Each crew platform has two face-high shields against flying rock chips. A shield is a sheet channel 600 mm long. Inside, its flanges are 617 mm apart and 57 mm deep, and the two bends have an inside radius of 4 mm. On its own the broad web would drum and dent.

Design the stiffener that stands across the channel from flange to flange, three to a shield. It must not stick out past the flanges' edges, where people brush by. Take a person thrown against the shield as 1 kN at the middle of one stiffener. Twelve go on a rig, so 1,440 a year.

The stiffener touches the web and both flanges, so it is a flat strip 617 mm long, welded in on edge. At 55 mm deep it ends 2 mm inside the flanges' edges, and nothing catches a sleeve.

As a beam between the flanges it carries 1 kN at mid-span: 1,000 × 617 / 4 = 154,000 N mm. A strip of 4 × 55 mm has a modulus of 2,017 mm³, which gives 76 MPa even without help from the web. Mild steel S235 is enough.

The two corners toward the web are cut off by 7 mm. A square corner would ride on the 4 mm bend and hold the strip off the sheet.

It is laser-cut flat, and symmetrical end for end, so either end may go up. The cut corners must face the web: turned back to front, the strip would stand 4 mm off the web and stick out 2 mm past the flanges' edges, so the welder checks that it lies inside them before tacking it.

The part in CadQuery (millimetres):

```python
"""Shield rib."""

import cadquery as cq

SHEET = 3
SHIELD_Z = (1620, 2240)

half = (SHIELD_Z[1] - SHIELD_Z[0] - SHEET) / 2

result = (
    cq.Workplane("YZ")
    .polyline([(-58, -half), (-10, -half), (-SHEET, 7 - half), (-SHEET, half - 7), (-10, half), (-58, half)])
    .close()
    .extrude(2, both=True)
)
```
